Between the motor and the screw bearings of an electric cylinder there is a shaft coupling. Please design what surrounds it and carries the motor. Zero is the motor's face.

- Motor: NEMA 23, 56.4 mm square, 1.2 kg, 2 N m. Four M4 on 47.14 mm square, pilot 38.07 x 1.6.
- Bearing cap: face at 56, 45 mm square with 2.5 mm corner radii, as is the barrel beyond it. Its 27.97 mm pilot reaches back 8.5. It has M5 threads on 34 mm square and a 3 mm pin, 4 proud, 19.3 below the axis.
- Coupling: 25 mm diameter, from 16.5 to 46.5. Its M3 clamp screws, at 21.5 and 41.5, run 8 mm off its axis. They are tightened from above, with the coupling turned so that the key leans 26° from upright; stock 10 mm hole plugs close the access.

The fitter bolts this piece to the cap first, then adds the motor, whose screws he drives from the cap's side with a long 5 mm blade. The machine base is 33 below the axis, and guide rods pass 37 mm to each side. Thrust doesn't come through here. 500 a year, indoors.

The piece must line up two shafts and let a fitter reach ten screws. I mill it from 6061-T6 bar and anodise it. The 28 mm bore, which centres the bearing cap and clears the coupling by 1.5 mm, is cut with the 38.1 mm motor recess in one set-up.

The motor flange is 58 mm square and 10 thick, the cap flange 58 x 45 and 6 thick. Between them, four corner pockets leave a cross with ribs 19 and 25 mm wide. The pockets hold the screw heads, and at least 1.7 mm of wall stays around the bore. An end mill can't cut the pockets' corners sharp, so they have a 2.5 mm radius where the upright ribs meet either flange; at the cap flange that stays 0.75 mm clear of the M5 heads.

The M5 holes go on through the motor flange, so a straight driver reaches the cap's screws before the motor is on. Notches in the cap flange's edges, 1.4 mm deep, let the long blade past to the motor's screws. Two 10 mm holes on top give a key access to the clamp screws; a 2 mm lip with a wider bore behind it lets the plugs snap in.

The model, in CadQuery:

```python
"""Coupling housing. z runs from the motor's face toward the bearing cap, and y is up."""

import math
import cadquery as cq

LEAD_IN = 0.5  # chamfer on bores
EDGE = 0.3  # broken edges
DRILL_ANGLE = 140
CLEARANCE = {3: 3.4, 4: 4.5, 5: 5.5, 6: 6.6}
DOWEL_DRILL = 2.8
DOWEL_HOLE = 4.5
DOWEL_FREE = 3.05  # a pin is driven into H7 in one part and slips into this in the other, which shuts it in
DOWEL_R = 19.3  # the bearing cap's pin lies so far below the axis
MOTOR_HOLES = 47.14
MOTOR_SCREW = 4
MOTOR_PILOT = 38.1
HOUSING_W, HOUSING_L, HOUSING_R = 58, 56, 3
MOTOR_FLANGE_T, CAP_FLANGE_T = 10, 6
POCKET_L = HOUSING_L - MOTOR_FLANGE_T - CAP_FLANGE_T
HOUSING_H = 45  # ahead of the motor's flange it is as high as the bearing cap
RIB_W, WEB_H = 19, 25  # the cross between the flanges
POCKET_R = 2.5  # the cutter's radius in the corners at both flanges; it stays clear of the M5 heads
HOUSING_BORE, MOTOR_RECESS = 28, 2
DRIVER_D = 5  # way for a long straight blade to each motor screw, past the bearing cap's corner
SETTING_D, SETTING_DEPTH, SETTING_RISE = 3, 4, 7  # two pin holes in the cap flange's face, which the bearing cap half covers
PLUG_Z = (23.5, 43.5)
PLUG_HOLE = 10
PLUG_LIP, PLUG_RELIEF_D = 2, 11.5  # the plug's barbs snap in under this lip
BARREL_W = 45  # the bearing cap's width
CORNER_SCREW, CORNER_HOLES = 5, 34


def grid(width, height):
    """The four corners of a centred hole pattern."""
    return [(sx * width / 2, sy * height / 2) for sx, sy in ((-1, -1), (1, -1), (1, 1), (-1, 1))]


REAR_DOWEL = (0, -DOWEL_R)
CORNERS = grid(CORNER_HOLES, CORNER_HOLES)
MOTOR_CORNERS = grid(MOTOR_HOLES, MOTOR_HOLES)
SETTING_HOLES = [(side * BARREL_W / 2, -side * SETTING_RISE) for side in (-1, 1)]


def drill_point(d):
    return d / 2 / math.tan(math.radians(DRILL_ANGLE / 2))


def turned(*outline):
    """A solid of revolution about z from (diameter, z) points."""
    return cq.Workplane("XZ").polyline([(d / 2, z) for d, z in outline]).close().revolve(360, (0, 0), (0, 1))


def drilled_hole(d, depth):
    return turned((0, 0), (d, 0), (d, -depth), (0, -depth - drill_point(d)))


def blind_hole(d, depth, drill, drilled):
    """A tapped or reamed hole down from z = 0, with the rest of its drilled hole and the drill's point."""
    return turned((0, 0), (d, 0), (d, -depth), (drill, -depth), (drill, -drilled), (0, -drilled - drill_point(drill)))


motor_flange = cq.Workplane("XY").rect(HOUSING_W, HOUSING_W).extrude(MOTOR_FLANGE_T).edges("|Z").fillet(HOUSING_R)
body = (
    cq.Workplane("XY", origin=(0, 0, MOTOR_FLANGE_T))
    .rect(HOUSING_W, HOUSING_H)
    .extrude(HOUSING_L - MOTOR_FLANGE_T)
    .edges("|Z")
    .fillet(HOUSING_R)
)
housing = motor_flange.union(body).faces("<Z or >Z").edges().chamfer(EDGE)

for side in (-1, 1):  # four corner pockets for the screw heads
    pockets = (
        cq.Workplane("XZ", origin=(0, -side * WEB_H / 2, MOTOR_FLANGE_T + POCKET_L / 2))
        .rarray(RIB_W + HOUSING_W, 1, 2, 1)
        .rect(HOUSING_W, POCKET_L)
        .extrude(side * HOUSING_W / 2)
        .edges("|Y")
        .fillet(POCKET_R)
    )
    housing = housing.cut(pockets)

# the bore and the motor's recess, with their lead-ins
housing = housing.cut(
    turned(
        (0, 0),
        (MOTOR_PILOT + 2 * LEAD_IN, 0),
        (MOTOR_PILOT, LEAD_IN),
        (MOTOR_PILOT, MOTOR_RECESS),
        (HOUSING_BORE + 2 * LEAD_IN, MOTOR_RECESS),
        (HOUSING_BORE, MOTOR_RECESS + LEAD_IN),
        (HOUSING_BORE, HOUSING_L - LEAD_IN),
        (HOUSING_BORE + 2 * LEAD_IN, HOUSING_L),
        (0, HOUSING_L),
    )
)

front = cq.Workplane("XY")
rear = cq.Workplane("XY", origin=(0, 0, HOUSING_L))
housing = housing.cut(front.pushPoints(MOTOR_CORNERS).circle(CLEARANCE[MOTOR_SCREW] / 2).extrude(MOTOR_FLANGE_T))
housing = housing.cut(rear.pushPoints(MOTOR_CORNERS).circle(DRIVER_D / 2).extrude(-CAP_FLANGE_T))
for x, y in SETTING_HOLES:
    housing = housing.cut(drilled_hole(SETTING_D, SETTING_DEPTH).translate((x, y, HOUSING_L)))

# on through the motor's flange, so that a straight driver reaches these screws
housing = housing.cut(front.pushPoints(CORNERS).circle(CLEARANCE[CORNER_SCREW] / 2).extrude(HOUSING_L))

# key holes, 2 mm nearer the cap than the coupling's clamp screws; a 2.5 mm key still passes
plug_places = [(0, z) for z in PLUG_Z]
housing = housing.cut(
    cq.Workplane("XZ", origin=(0, HOUSING_H / 2, 0))
    .pushPoints(plug_places)
    .circle(PLUG_HOLE / 2)
    .extrude(PLUG_LIP)
)
housing = housing.cut(
    cq.Workplane("XZ", origin=(0, HOUSING_H / 2 - PLUG_LIP, 0))
    .pushPoints(plug_places)
    .circle(PLUG_RELIEF_D / 2)
    .extrude(HOUSING_H / 2 - PLUG_LIP)
)

dowel_hole = blind_hole(DOWEL_FREE, DOWEL_HOLE, DOWEL_DRILL, DOWEL_HOLE + LEAD_IN)
housing = housing.cut(dowel_hole.translate((*REAR_DOWEL, HOUSING_L)))

result = housing
```
